- Holds the free end of a soft strap that crosses the palm of a training glove. The wearer opens and closes it with the other hand, several times a day.
- Sewn to the strap's underside. There the strap is 1.5 mm thick and about 15 mm wide, with slightly slanting edges.
- It grips a field of loop tape, 26 × 14 mm, on another strap.
- Bare skin and stretchy cloth lie close to the loop field.
- Worst pull: 30 N along the strap, if a snag on the glove's hose reaches this strap alone.
- Sweat and hand washing.
- 20,000 a year.

The patch must grip without showing hooks to the skin, so it has to be smaller than the loop field. I make it 24 × 13 mm: 1 mm inside the loops at each end and 0.5 mm at each side. At its middle it leaves about 1 mm of strap on each side.

With margins that small, the loops cover the hooks only when the strap is closed dead true. A wearer closing it with one hand will miss by a few millimetres, and hooks then show to the skin and catch the cloth. So I ask the designer of the loop patch for a field of 34 × 23 mm instead of 26 × 14 mm, 5 mm past my patch all round. Of the designer of the strap under it I ask at least 36 × 25 mm of cloth there, which leaves 1 mm round the loops. Until both pieces have grown, a crooked closing still bares hooks. The patch keeps its size, because it needs its whole face for the pull.

It is hook tape, 1 mm thick, cut on a steel-rule die. The corners are rounded to 2 mm, because square ones lift first and scratch. The flat outline leaves room for a row of stitches 1 mm inside the edge.

The face is about 309 mm², so 30 N gives 0.10 MPa in shear. That is near what ordinary hook tape holds, so the chosen tape needs a pull test, new and after washing.

CAD program (CadQuery, mm):

```python
"""Palm patch."""

import cadquery as cq

HOOK_T = 1.0  # hook tape

long = 24
wide = 13
thickness = HOOK_T

result = (
    cq.Workplane("XY")
    .box(long, wide, thickness, centered=(True, True, False))
    .edges("|Z")
    .fillet(2)
)
```
